Where a servo's lead leaves its metal case, something must guard the insulation from the edge and take the pull off the solder joints. Datum: the lead's centreline at the wall's outer face; x outward, z up (mm).

- Lead: three Ø1.2 wires side by side, 3.6 x 1.2 in all. It is flexed and tugged in use.
- Wall: 0.8 thick, with a notch 5 wide from z -1.2 to 1.2. The notch's top is a separate case section; the notched wall is pushed up against it last.
- Inside: a flat seat 6 wide, from z -1.8 up to that section at z 1.2.
- It sits on the lead before the case is closed, and must then be trapped without glue.
- Outdoor use, with grease nearby.
- Quantity: 5,000 a year.

The notch meets its top only when the case is closed, so the grommet can be gripped as it shuts. Its neck fills the notch's width but is 2.7 high in a 2.4 opening. The 0.3 squeeze presses the rubber onto the lead, whose hole is exactly 3.6 x 1.2.

Flanges of 0.8 on both sides of the wall trap it. The outer one, 6.4 x 3.6, covers the notch's edges all round. The inner one is 6 wide, to match the flat seat, and ends flush at z 1.2, because the upper section lies right over it.

Outside, a nose runs 2 mm further and tapers slightly, so the lead bends over rubber instead of at the wall.

Nitrile rubber stands the grease, but plain grades crack outdoors, where ozone attacks them under strain. The compound must therefore be an ozone-resistant one, such as a nitrile-PVC blend. The part is moulded in two plates that meet on the lead's plane, with a loose blade to form the flat hole.

The model, in FreeCAD:

```python
"""Grommet. Origin: where the lead leaves the end wall; it runs along +x."""

import math
import FreeCAD as App
import Part
from FreeCAD import Vector

CASE_L = 23
SEAM_Z = 8
BOARD_ROOM_L = 21.4
WIRE_D = 1.2
LEAD_Z = 6.8
NOTCH_W, NOTCH_H = 5, 2 * (SEAM_Z - LEAD_Z)
FLANGE_W, FLANGE_H, FLANGE_T, NOSE_L, NOSE_TAPER = 6.4, 3.6, 0.8, 2, 0.15
GROMMET_SQUEEZE = 0.3  # the neck is this much higher than its notch, so that closing the case grips the lead
GROMMET_SEAT_W = 7.6
GROMMET_SEAT_R = 0.8


def rounded_rectangle(x, width, height, radius):
    """Wire across the lead at x, centred on it."""
    y, z = width / 2, height / 2
    a, b = y - radius, z - radius
    m = radius * math.sqrt(0.5)
    return Part.Wire([
        Part.LineSegment(Vector(x, -a, -z), Vector(x, a, -z)).toShape(),
        Part.Arc(Vector(x, a, -z), Vector(x, a + m, -b - m), Vector(x, y, -b)).toShape(),
        Part.LineSegment(Vector(x, y, -b), Vector(x, y, b)).toShape(),
        Part.Arc(Vector(x, y, b), Vector(x, a + m, b + m), Vector(x, a, z)).toShape(),
        Part.LineSegment(Vector(x, a, z), Vector(x, -a, z)).toShape(),
        Part.Arc(Vector(x, -a, z), Vector(x, -a - m, b + m), Vector(x, -y, b)).toShape(),
        Part.LineSegment(Vector(x, -y, b), Vector(x, -y, -b)).toShape(),
        Part.Arc(Vector(x, -y, -b), Vector(x, -a - m, -b - m), Vector(x, -a, -z)).toShape(),
    ])


wall = (CASE_L - BOARD_ROOM_L) / 2
flange = Part.Face(rounded_rectangle(0, FLANGE_W, FLANGE_H, 0.5)).extrude(Vector(FLANGE_T, 0, 0))
nose = Part.makeLoft([
    rounded_rectangle(FLANGE_T, NOTCH_W, NOTCH_H + 2 * NOSE_TAPER, 0.5),
    rounded_rectangle(FLANGE_T + NOSE_L, NOTCH_W - 2 * NOSE_TAPER, NOTCH_H, 0.5),
], True)
neck_h = NOTCH_H + GROMMET_SQUEEZE
neck = Part.makeBox(wall, NOTCH_W, neck_h, Vector(-wall, -NOTCH_W / 2, -neck_h / 2))
# The inner flange ends flush with the notch's top, under the upper case section
inner_w = GROMMET_SEAT_W - 2 * GROMMET_SEAT_R
inner_h = (NOTCH_H + FLANGE_H) / 2
inner_flange = Part.makeBox(FLANGE_T, inner_w, inner_h,
                            Vector(-wall - FLANGE_T, -inner_w / 2, NOTCH_H / 2 - inner_h))
grommet = flange.multiFuse([nose, neck, inner_flange]).removeSplitter()

x = -(FLANGE_T + NOSE_L)
r = WIRE_D / 2
slot = Part.Wire([
    Part.LineSegment(Vector(x, -WIRE_D, -r), Vector(x, WIRE_D, -r)).toShape(),
    Part.Arc(Vector(x, WIRE_D, -r), Vector(x, WIRE_D + r, 0), Vector(x, WIRE_D, r)).toShape(),
    Part.LineSegment(Vector(x, WIRE_D, r), Vector(x, -WIRE_D, r)).toShape(),
    Part.Arc(Vector(x, -WIRE_D, r), Vector(x, -WIRE_D - r, 0), Vector(x, -WIRE_D, -r)).toShape(),
])
grommet = grommet.cut(Part.Face(slot).extrude(Vector(2 * (FLANGE_T + NOSE_L), 0, 0)))

result = grommet
Part.show(result)
```
